- One of two equal side plates, 7.1 mm apart, that swing over a finger's knuckle in a hand exoskeleton.
- Datum: the pivot, a 4.94 mm sleeve. X runs along the plate toward the fingertip.
- A fixed 4.94 mm stop sleeve, 10 mm from the pivot, limits the swing to 50°. Seen from the plate it moves from 89° to 139° from x.
- A finger link turns on a 3.94 mm sleeve at (21, 27).
- M3 screws at (−19, 29), (−17, 23), (6, 29) and (52, 7). The last holds the finger's loop.
- A muscle yoke rests on the top edge, y 33.5, from x −5 to 18.5.
- A spring hook of 0.9 mm wire enters at (9, 9.4).
- The bent finger needs a clear circle of 9 mm radius about (29, 5).
- Loads on each plate: 105 N at the yoke, 29 N at the loop, 120 N on the stop.
- The wearer touches its edges. 40 a year.

Seven holes and a slot must agree between two plates, so I mill each from 3 mm polycarbonate with all holes in one set-up. Polycarbonate is tough, and being clear it lets the therapist see the link and spring at work.

The stop is an arc slot 5.6 mm wide. Its centre line sweeps 46°, and the slot's play round the sleeve brings the travel to 50°. At the open stop the sleeve presses with 120 / (4.94 × 3) = 8 MPa. A 6.5 mm lobe leaves 3.7 mm of wall round the slot's rear end.

The outline is a band round the holes: 5.5 mm radius at the pivot and 4.5 mm at the nose, so about 3 mm of wall stays everywhere. The top edge is straight where the yoke rests. Below, a hollow of 10 mm radius clears the bent finger.

The sleeve holes are reamed to 5 and 4 mm, with a small lead-in. Both outer edges get a 0.4 mm chamfer for the skin.

CAD program (CadQuery, mm):

```python
"""Knuckle plate."""

from math import asin, atan2, cos, degrees, hypot, radians, sin
import cadquery as cq

OPEN, SHUT = 18, -32  # travel of the knuckle plates
M3_HOLE = 3.2
PIVOT_HOLE, LINK_HOLE, SLEEVE_PLAY = 5, 4, 0.06  # reamed; the play comes off the sleeves
LEAD_IN = 0.3
CLEAR_T = 3
PLATE_TILT = -17
PLATE_TOP = 33.5
CORNER_PIN, REAR_PIN, YOKE_PIN, LINK_PIN, NOSE_PIN = (-19, 29), (-17, 23), (6, 29), (21, 27), (52, 7)
PLATE_SCREW_HOLES, PLATE_SLEEVE_HOLES = (CORNER_PIN, REAR_PIN, YOKE_PIN, NOSE_PIN), (((0, 0), PIVOT_HOLE), (LINK_PIN, LINK_HOLE))
PLATE_EDGE = 0.4
PLATE_R, HUB_R, NOSE_R, BROW_R = 5, 5.5, 4.5, 22
BROW_X, TAIL_CORNERS = 22, ((-19, PLATE_TOP - PLATE_R), (-18, 25))
KNUCKLE_NOTCH, REAR_NOTCH = (29, 5, -10), (-22, 12, -7)
STOP_PIN, STOP_SLOT_W, STOP_LOBE_R = (0, 10), 5.6, 6.5  # the stop pin stands in the bracket
COIL_D = 7
MOVING_LEG_ANGLE, MOVING_LEG = 45, 11
HOOK_R = 1.5
SPRING_HOLE = 1.8


def polar(r, angle):
    return cq.Vector(r * cos(radians(angle)), r * sin(radians(angle)))


def turned(point, angle):
    return polar(hypot(point.x, point.y), degrees(atan2(point.y, point.x)) + angle)


def band(circles):
    """The outline that a band takes anticlockwise round circles (x, y, r); a negative r is a hollow."""
    pairs = list(zip(circles, circles[1:] + circles[:1]))
    ways = [degrees(atan2(b[1] - a[1], b[0] - a[0]) + asin((a[2] - b[2]) / hypot(b[0] - a[0], b[1] - a[1]))) for a, b in pairs]
    start = cq.Vector(*circles[0][:2]) + polar(circles[0][2], ways[0] - 90)
    outline = cq.Workplane("XY").moveTo(start.x, start.y)
    for (a, b), way, onward in zip(pairs, ways, ways[1:] + ways[:1]):
        turn = (onward - way) % 360 - 360 * (b[2] < 0)
        near, middle, far = [cq.Vector(*b[:2]) + polar(b[2], way - 90 + turn * part) for part in (0, 0.5, 1)]
        outline = outline.lineTo(near.x, near.y).threePointArc(middle, far)
    return outline.close()


LONG_SLEEVE_D = PIVOT_HOLE - SLEEVE_PLAY
STOP_R = hypot(*STOP_PIN)
STOP_INSET = degrees((STOP_SLOT_W - LONG_SLEEVE_D) / 2 / STOP_R)
STOP_ARC = (90 - PLATE_TILT - OPEN + STOP_INSET, 90 - PLATE_TILT - SHUT - STOP_INSET)
COIL_END = polar(COIL_D / 2, MOVING_LEG_ANGLE - 90)
SPRING_HOOK = COIL_END + polar(MOVING_LEG + HOOK_R, MOVING_LEG_ANGLE)
SPRING_HOLE_AT = turned(SPRING_HOOK, -PLATE_TILT).toTuple()[:2]


def plate_outline():
    slot_end = polar(STOP_R, STOP_ARC[1])
    return band([(0, 0, HUB_R), KNUCKLE_NOTCH, (*NOSE_PIN, NOSE_R), (BROW_X, PLATE_TOP - BROW_R, BROW_R),
                 *[(*corner, PLATE_R) for corner in TAIL_CORNERS], REAR_NOTCH, (slot_end.x, slot_end.y, STOP_LOBE_R)])


def stop_slot():
    first, last = STOP_ARC
    middle = (first + last) / 2
    inner, outer = STOP_R - STOP_SLOT_W / 2, STOP_R + STOP_SLOT_W / 2
    start = polar(outer, first)
    return (
        cq.Workplane("XY")
        .moveTo(start.x, start.y)
        .threePointArc(polar(outer, middle), polar(outer, last))
        .threePointArc(polar(STOP_R, last) + polar(STOP_SLOT_W / 2, last + 90), polar(inner, last))
        .threePointArc(polar(inner, middle), polar(inner, first))
        .threePointArc(polar(STOP_R, first) + polar(STOP_SLOT_W / 2, first - 90), start)
        .close()
    )


plate = plate_outline().extrude(CLEAR_T).faces("|Z").edges().chamfer(PLATE_EDGE)
plate = plate.cut(stop_slot().extrude(CLEAR_T))
plate = plate.faces(">Z").workplane(origin=(0, 0, CLEAR_T)).pushPoints(PLATE_SCREW_HOLES).hole(M3_HOLE)
for spot, d in PLATE_SLEEVE_HOLES:
    plate = plate.faces(">Z").workplane(origin=(0, 0, CLEAR_T)).pushPoints([spot]).cskHole(d, d + 2 * LEAD_IN, 90)
plate = plate.faces(">Z").workplane(origin=(0, 0, CLEAR_T)).pushPoints([SPRING_HOLE_AT]).hole(SPRING_HOLE)

result = plate
```
